Under a stacker crane's lifting carriage lie two of these beams, and the telescopic forks stand on them. From the middle of the top face: the fork feet rest 380 to each side, on pads 70 wide, 350 long and 20 thick that are welded to the beam and tapped for the feet's M12 bolts. With a pallet fully out each fork presses with 18 kN on one beam and pulls up with 8 kN on the other. Cross members 120 wide are welded on top, centred 710 to each side, and carry the beam. A 20 mm motor plate, 200 wide, meets the inner side at mid-length, 7 below the top. A tread plate is screwed down with M6 at 150 to each side. Nothing may extend past 770 lengthwise or 300 below the top. 120 a year.

The beam hangs from its ends and is loaded 330 inside them, so it bends with 18 kN × 0.33 m = 5.9 kN m. A rectangular hollow section in S355, 100 × 200 × 6 and set on edge, has a section modulus of 170,000 mm³. That gives 35 MPa and a sag of about 0.4 mm. Stiffness matters more than strength here, since any sag tilts the forks and is magnified at their tips.

The closed section also resists the twist from feet that push off-centre, and its side takes the motor plate's weld, with a gap of about 1 mm at the plate's upper edge, where the corner starts to round.

It is sawn to 1,540, flush with the outer edges of the cross members. The only other work is two M6 holes tapped in the top wall, where 6 mm gives one diameter of thread.

The part in FreeCAD (millimetres):

```python
"""Carriage sill, lying along Z with its top toward +Y; the origin is at its centre, 100 below the middle of the top face."""

import FreeCAD as App
import Part
from FreeCAD import Vector


def both(*sizes):
    return [side * size for size in sizes for side in (1, -1)]


def grid(us, vs):
    return [(u, v) for u in us for v in vs]


SILL_X = 710
SILL = (100, 200, 6)
CHEEK_Y = 770
TREAD_SCREWS = grid(both(SILL_X), both(150))


def rounded_bar(width, height, radius, length):
    bar = Part.makeBox(width, height, length, Vector(-width / 2, -height / 2, -length / 2))
    corners = [e for e in bar.Edges if e.BoundBox.ZLength > length / 2]
    return bar.makeFillet(radius, corners)


def hollow_section(width, height, wall, length):
    """Cold-formed hollow section, EN 10219."""
    outside = rounded_bar(width, height, 2 * wall, length)
    inside = rounded_bar(width - 2 * wall, height - 2 * wall, wall, length)
    return outside.cut(inside)


def bore(diameter, start, end, x, z):
    return Part.makeCylinder(diameter / 2, end - start, Vector(x, start, z), Vector(0, 1, 0))


piece = hollow_section(*SILL, 2 * CHEEK_Y)
top = SILL[1] / 2
# The bores run 1 past both sides of the top wall
piece = piece.cut([bore(6, top - SILL[2] - 1, top + 1, 0, y) for x, y in TREAD_SCREWS if x > 0])

result = piece
Part.show(result)
```
